For battery changes on site, a robot has a hatch in its floor; this part closes the hatch and carries the pack. Datum: the hatch's middle, x right, y forward, z up from the floor's underside; mm.
- Hatch: 182 × 84 in a 3 mm floor. M3 threads face down at x ±97, y ±30.
- Pack: 112 × 69 × 20, 0.29 kg, centred at x 21, base at z 4 on a foam pad squeezed from 6 to 4. A flat bar over it has M3 screws at x −41 and 83, y 0, and lies at z 24.
- Fuse holder: 22 × 12, centred at −62/26, base at z 12, with one M3 ear 10.5 behind its middle. It must not turn.

Nothing may hang more than 6 below the floor, screw heads included. The floor and this part may each be off by 0.2% of their length. 20 a year.

Everything stands on one plate, so pack and fuse come out together with four screws. It is a PETG print, flat side down, with all features pointing up.

The plate is 206 × 96 and 3 thick. It laps the hatch by 12 at the ends, where the screws are, and by 6 along the sides. With low flanged heads it hangs 4.7 below the floor. A lip 5 high, with 0.5 of play and a chamfer, leads it into the hatch. The four holes are 3.8 wide, as 0.2% over 194 mm is 0.4 for each of the two prints.

A fence 14 high surrounds the pack with 0.8 of play, so the bar only has to hold it down. Two posts carry the bar at z 24, which sets the squeeze of the foam without any adjusting. The fuse holder sits on a block 12 high, with a cheek in front that stops it turning about its single screw.

CAD program (OpenSCAD, mm):

```openscad
// Battery tray, drawn at its place in the robot: the brief's datum lies at x -21, y 208, z 25.

$fn = 96;
eps = 0.01;

SIDES = [1, -1];  // right, left
CORNER_R = 5;
BOTTOM_Z = 25;
FLOOR = 3;
FLOOR_PLAY = 0.5;
PANEL_PLAY = 0.2;
EDGE = 0.5;  // broken edges and lead-ins
RIB_T = 2;
RIB_H = 5;
BOSS_D = 9;
INSERT = [4, 5.7];  // M3: hole, length
WIDE_CLEAR = 3.8;  // M3: clearance hole, with room for the prints' stray
BATTERY_Y = 208;
BATTERY = [112, 69, 20];
PAD_T = 6;
PAD_SQUEEZE = 2;
BATTERY_Z = BOTTOM_Z + PAD_T - PAD_SQUEEZE;
BAR_Z = BATTERY_Z + BATTERY[2];
POST_X = 62;
FENCE_H = 14;
BATTERY_PLAY = 0.8;
HATCH_X = -21;
HATCH = [182, 84];
TRAY_LAP = [12, 6];
TRAY_PITCH = 60;
TRAY = HATCH + 2 * TRAY_LAP;
TRAY_Z = BOTTOM_Z - FLOOR;
LEAD_Z = BATTERY_Z + 14;
FUSE_X = -83;
FUSE_Y = BATTERY_Y + 26;
FUSE_HOLDER = [22, 12, 12];
FUSE_EAR = [10.5, 8, 2];
FUSE_Z = LEAD_Z - FUSE_HOLDER[2] / 2;

// The corners of a rectangle about x, y.
function grid(x, y, across, along) =
    [for (i = SIDES, j = SIDES) [x + i * across / 2, y + j * along / 2]];

// A plan size with a margin added on every side.
function grow(size, margin) = [size[0] + 2 * margin, size[1] + 2 * margin];

POSTS = [for (s = SIDES) [s * POST_X, BATTERY_Y]];
TRAY_SEATS = grid(HATCH_X, BATTERY_Y, HATCH[0] + TRAY_LAP[0], TRAY_PITCH);
FUSE_SEAT = [FUSE_X, FUSE_Y - FUSE_EAR[0]];

module rounded(size, r) {
    offset(r) square(grow(size, -r), center = true);
}

// A rounded plate with its top edge broken.
module plate(size, r, h) {
    hull() {
        linear_extrude(h - EDGE) rounded(size, r);
        linear_extrude(h) rounded(grow(size, -EDGE), r - EDGE);
    }
}

module lip(inside) {
    difference() {
        plate(grow(inside, RIB_T), RIB_T, RIB_H);
        translate([0, 0, -eps])
            linear_extrude(RIB_H + 2 * eps) square(inside, center = true);
    }
}

module fence(inside) {
    flare = grow(inside, 2 * EDGE);
    difference() {
        linear_extrude(FENCE_H) rounded(grow(inside, RIB_T), RIB_T);
        translate([0, 0, -eps])
            linear_extrude(FENCE_H + 2 * eps) square(inside, center = true);
        // 45 degree lead-in, run on past the top
        translate([0, 0, FENCE_H - EDGE])
            linear_extrude(2 * EDGE, scale = [flare[0] / inside[0], flare[1] / inside[1]])
                square(inside, center = true);
    }
}

// The fuse holder's seat, with a cheek against turning.
module fuse_seat() {
    cheek = FUSE_EAR[0] - FUSE_HOLDER[1] / 2 - PANEL_PLAY;
    translate([FUSE_X - BOSS_D / 2, FUSE_Y - FUSE_EAR[0], BOTTOM_Z])
        cube([BOSS_D, 2 * FUSE_EAR[0], FUSE_Z - BOTTOM_Z]);
    translate([FUSE_X - BOSS_D / 2, FUSE_Y + FUSE_EAR[0] - cheek, BOTTOM_Z])
        cube([BOSS_D, cheek, LEAD_Z - BOTTOM_Z]);
    translate([FUSE_SEAT[0], FUSE_SEAT[1], BOTTOM_Z])
        cylinder(d = BOSS_D, h = FUSE_Z - BOTTOM_Z);
}

// Bored down from the origin.
module insert_hole() {
    depth = INSERT[1] + 1.8;
    translate([0, 0, -depth]) cylinder(d = INSERT[0], h = depth + eps);
}

module tray() {
    difference() {
        union() {
            translate([HATCH_X, BATTERY_Y, BOTTOM_Z])
                mirror([0, 0, 1]) plate(TRAY, CORNER_R, FLOOR);
            // a lip leads it into the hatch
            translate([HATCH_X, BATTERY_Y, BOTTOM_Z])
                lip(grow(HATCH, -(FLOOR_PLAY + RIB_T)));
            // battery pocket
            translate([0, BATTERY_Y, BOTTOM_Z])
                fence(grow(BATTERY, BATTERY_PLAY));
            for (p = POSTS)
                translate([p[0], p[1], BOTTOM_Z])
                    cylinder(d = BOSS_D, h = BAR_Z - BOTTOM_Z);
            fuse_seat();
        }
        for (p = POSTS)
            translate([p[0], p[1], BAR_Z]) insert_hole();
        translate([FUSE_SEAT[0], FUSE_SEAT[1], FUSE_Z]) insert_hole();
        for (p = TRAY_SEATS)
            translate([p[0], p[1], TRAY_Z - eps])
                cylinder(d = WIDE_CLEAR, h = FLOOR + 2 * eps);
    }
}

tray();
```
